A robot vacuum's fan wheel, 52 mm across and turning at 16,000 rpm, or 19,000 rpm unloaded, needs a front cover that closes the passages between its seven nylon blades and leads the air in. Along the shaft from the front of the fan case, the case's inlet narrows to 26.1 mm at its inner face, 2 mm in, and the wheel's back plate is at 16.6 mm; the blades start 13 mm from the axis, and their front edges can be cut to suit the cover. The case's bore is about 58 mm, the air carries fine dust, and 200,000 are needed a year.

The cover turns with the blades, so it has to be light, round and firmly joined. It is moulded in nylon like the blades, so it can be welded to them. At 19,000 rpm the rim runs at 51.7 m/s, and the hoop stress is 1,130 × 51.7² = 3 MPa, which is low.

The inner face is a 20° cone. It stands 11 mm from the back plate at the 26 mm eye and 6.3 mm at the rim. The passage is then 2π × 13 × 11 = 900 mm² at the eye and 1,020 mm² at the rim, so the air is not slowed abruptly on its way out.

A short neck round the eye reaches forward to 2.7 mm, 0.7 mm from the case's inner face. The small gap limits the air that leaks back to the inlet. The wall is 1.2 to 1.3 mm throughout, which keeps the weight down and lets the part cool evenly.

The model, in CadQuery:

```python
"""Impeller shroud."""

import math
import cadquery as cq

THIN = 2
FAN_EYE = 26
IMPELLER_D = 52
SHROUD_SLOPE = 20
SHROUD_Z = 5.6


def lean(height, draft):
    return height * math.tan(math.radians(draft))


def shroud_line():
    """The shroud's inner face, from the eye to the rim."""
    eye, rim = FAN_EYE / 2, IMPELLER_D / 2
    return (eye, SHROUD_Z), (rim, SHROUD_Z + lean(rim - eye, SHROUD_SLOPE))


(eye, low), (rim, high) = shroud_line()
shroud = (
    cq.Workplane("XZ")
    .polyline([
        (eye, low),
        (rim, high),
        (rim, high - 1.3),
        (eye + 1.3, low - 0.8),
        (eye + 1.2, THIN + 0.7),
        (eye, THIN + 0.7),
    ])
    .close()
    .revolve(360, (0, 0, 0), (0, 1, 0))
)

result = shroud
```
